This closes a quadcopter's slide-in battery case and locks the case in the aircraft, where a thumb must free it with 5 to 6 N; 100,000 a year. Sizes are in mm from the middle of the case's front edge, at its rim: the tray is 33 x 86 with 1.2 walls, which draw in by 0.6° toward its floor, and has windows 2.9 wide at x ±13.6 in both end walls, upper edge 9.05 down, and 5.5 wide at y 30 and 54 in both sides, upper edge 2.35 down, each side one under an 8 wide tab of the wall. Beside these tabs the side walls end 1.2 down, and the lid lies on them. The cell, 30 wide, has its top 4.6 down, from y 17.5 to 82.5. A foam pad, 20 x 24 round y 42, pushes up with up to 9 N from 1.6 down, a charge lamp shines at (1.3, 10.6), the aircraft's roof passes 0.4 above the rim and ends before y 81, its catch stands at y 78.3 with its lower edge at the same height, and the tray's rear wall is cut 3.8 down for 10.4 either side of the middle.

The lid is a 1.2 mm ABS plate with its own latch. Two slits free a tongue 20 mm wide and 20 mm long at the rear. Its barb stands 1.4 mm high and catches by 1 mm. Pressed near its end, the tongue drops by 1 mm at the barb for about 5.6 N (bending stiffness 6,300 N mm²), at 22 MPa.

Eight hooks hold the lid down. The four at the ends are 9.5 mm long and bend by 0.55 mm at about 1.4 % strain. The foam pushes in the middle, so four more sit at the sides. There is depth for only 2.8 mm there, too short to bend, so the tray's walls give way instead.

The plate stops short of both end walls and is notched at the side tabs. The mould reaches down through these gaps to form the barbs, and no slide is needed. Three low ribs press the foam, and a 1.6 mm hole shows the lamp.

CAD program (FreeCAD, mm):

```python
"""Battery lid. The middle of the case's front edge, at its rim, is at (0, -26, 37.3); +y points to the rear and +z up."""

from math import radians, sqrt, tan
import FreeCAD as App
import Part
from FreeCAD import Vector

RIB = 1.2
SEAM_REAR = 21.5
PACK_HALF, PACK_FRONT, PACK_REAR, PACK_WALL = 16.5, -26, 60, 1.2
PACK_TOP = SEAM_REAR + 15.8  # the cell has room to swell by 1 under the pressed latch
HOOK_X, HOOK_W, HOOK_L, HOOK_BARB = 13.6, 2.6, 9.5, 0.5
SIDE_HOOK_Y, SIDE_HOOK_W, SIDE_HOOK_L, SIDE_TAB_W = (4, 28), 5, 2.8, 8  # they hold the lid down on the cell's foam, each under a tab of the tray's wall
LATCH_ROOT = 40
LATCH_Y = 52.2
LATCH_HALF = 10
LATCH_BARB, BARB_HALF, THUMB_H = 1.4, 5, 3.4  # the barb catches by 1
CHARGER_AT = (0, -17.4, 32.2)
CHARGE_LAMP = (1.3, 2)
CELL_FOAM, CELL_FOAM_Y = (20, 24, 4), 16  # squeezed by a quarter


def slope(angle):
    return tan(radians(angle))


def box(x0, x1, y0, y1, z0, z1):
    """A box between these limits."""
    return Part.makeBox(x1 - x0, y1 - y0, z1 - z0, Vector(x0, y0, z0))


def rounded(x0, x1, y0, y1, z, r=0):
    """A rectangular wire at height z, with corners of radius r."""
    if not r:
        return Part.makePolygon([Vector(x, y, z) for x, y in ((x0, y0), (x1, y0), (x1, y1), (x0, y1), (x0, y0))])
    m = r * (1 - sqrt(0.5))
    corners = [
        [(x0, y0 + r), (x0 + m, y0 + m), (x0 + r, y0)],
        [(x1 - r, y0), (x1 - m, y0 + m), (x1, y0 + r)],
        [(x1, y1 - r), (x1 - m, y1 - m), (x1 - r, y1)],
        [(x0 + r, y1), (x0 + m, y1 - m), (x0, y1 - r)],
    ]
    arcs = [[Vector(x, y, z) for x, y in corner] for corner in corners]
    edges = []
    for arc, following in zip(arcs, arcs[1:] + arcs[:1]):
        edges.append(Part.Arc(*arc).toShape())
        edges.append(Part.LineSegment(arc[-1], following[0]).toShape())
    return Part.Wire(edges)


def rib(x0, x1, y0, y1, z0, z1, draft=0.5, r=0):
    """A pad that grows from z0 and has this rectangle for its outline at its free end z1."""
    grow = abs(z1 - z0) * slope(draft)
    root = rounded(x0 - grow, x1 + grow, y0 - grow, y1 + grow, z0, r + grow if r else 0)
    return Part.makeLoft([root, rounded(x0, x1, y0, y1, z1, r)], True, True)


def across(profile, along, half=150):
    """A side profile drawn out to both sides of its plane."""
    points = [p - along * half for p in profile]
    return Part.Face(Part.makePolygon(points + points[:1])).extrude(along * (2 * half))


def hook_profile(tip):
    """A snap hook of the lid: the barb points out, with a lead-in under it."""
    return [(-1.2, PACK_TOP), (-1, tip), (0, tip), (HOOK_BARB + 0.1, tip + 1.2), (HOOK_BARB + 0.1, tip + 1.6), (0, tip + 1.6), (-0.09, PACK_TOP)]


def lid_hooks():
    """Two long hooks at each end, and two short ones at each side, for which the tray's wall gives way."""
    under, hooks = PACK_TOP - PACK_WALL, []
    for end, wall in ((-1, PACK_FRONT), (1, PACK_REAR)):
        face, tip = wall - end * (PACK_WALL + 0.15), under - HOOK_L
        side = across([Vector(0, face + end * u, z) for u, z in hook_profile(tip)], Vector(1, 0, 0))
        hooks += [side.common(rib(x - HOOK_W / 2, x + HOOK_W / 2, face - 3, face + 3, PACK_TOP + 1, tip - 1, 0.6)) for x in (-HOOK_X, HOOK_X)]
    for way in (-1, 1):
        face, tip = way * (PACK_HALF - PACK_WALL - 0.15), under - SIDE_HOOK_L
        side = across([Vector(face + way * u, 0, z) for u, z in hook_profile(tip)], Vector(0, 1, 0))
        hooks += [side.common(rib(face - 3, face + 3, y - SIDE_HOOK_W / 2, y + SIDE_HOOK_W / 2, PACK_TOP + 1, tip - 1, 0.6)) for y in SIDE_HOOK_Y]
    return hooks


under = PACK_TOP - PACK_WALL
lid = box(-PACK_HALF, PACK_HALF, PACK_FRONT + PACK_WALL + 0.7, PACK_REAR - PACK_WALL - 0.7, under, PACK_TOP)
notch_x, notch_y = PACK_WALL + 0.5, SIDE_TAB_W / 2 + 0.3
for x in (-PACK_HALF, PACK_HALF):  # notches for the tray's tabs
    for y in SIDE_HOOK_Y:
        lid = lid.cut(box(x - notch_x, x + notch_x, y - notch_y, y + notch_y, PACK_TOP - 1.5 * PACK_WALL, PACK_TOP + 1.5 * PACK_WALL))
lid = lid.multiFuse(lid_hooks()).removeSplitter()
for x in (LATCH_HALF, -LATCH_HALF - 1.2):  # two slits free the latch
    lid = lid.cut(box(x, x + 1.2, LATCH_ROOT, PACK_REAR, under - 1, PACK_TOP + 1))
lid = lid.fuse(box(-LATCH_HALF, LATCH_HALF, LATCH_Y, PACK_REAR, under, PACK_TOP)).removeSplitter()
barb = [(LATCH_Y - 4.5, PACK_TOP), (LATCH_Y, PACK_TOP), (LATCH_Y, PACK_TOP + LATCH_BARB), (LATCH_Y - 0.6, PACK_TOP + LATCH_BARB)]
lid = lid.fuse(across([Vector(0, y, z) for y, z in barb], Vector(1, 0, 0), BARB_HALF))
lid = lid.fuse(rib(2 - LATCH_HALF, LATCH_HALF - 2, PACK_REAR - 1.4, PACK_REAR - 0.3, PACK_TOP - 0.5, PACK_TOP + THUMB_H, 3, 0.4))  # for the thumb
for x in (-7, 0, 7):  # ribs on the cell's foam
    lid = lid.fuse(rib(x - RIB / 2, x + RIB / 2, CELL_FOAM_Y - CELL_FOAM[1] / 2, CELL_FOAM_Y + CELL_FOAM[1] / 2, under + 0.5, under - 0.4))
lamp = Vector(CHARGER_AT[0] + CHARGE_LAMP[0], CHARGER_AT[1] + CHARGE_LAMP[1], under - 1)
lid = lid.cut(Part.makeCylinder(1.6 / 2, PACK_WALL + 2, lamp))  # the charge lamp shows here

result = lid.removeSplitter()
Part.show(result)
```
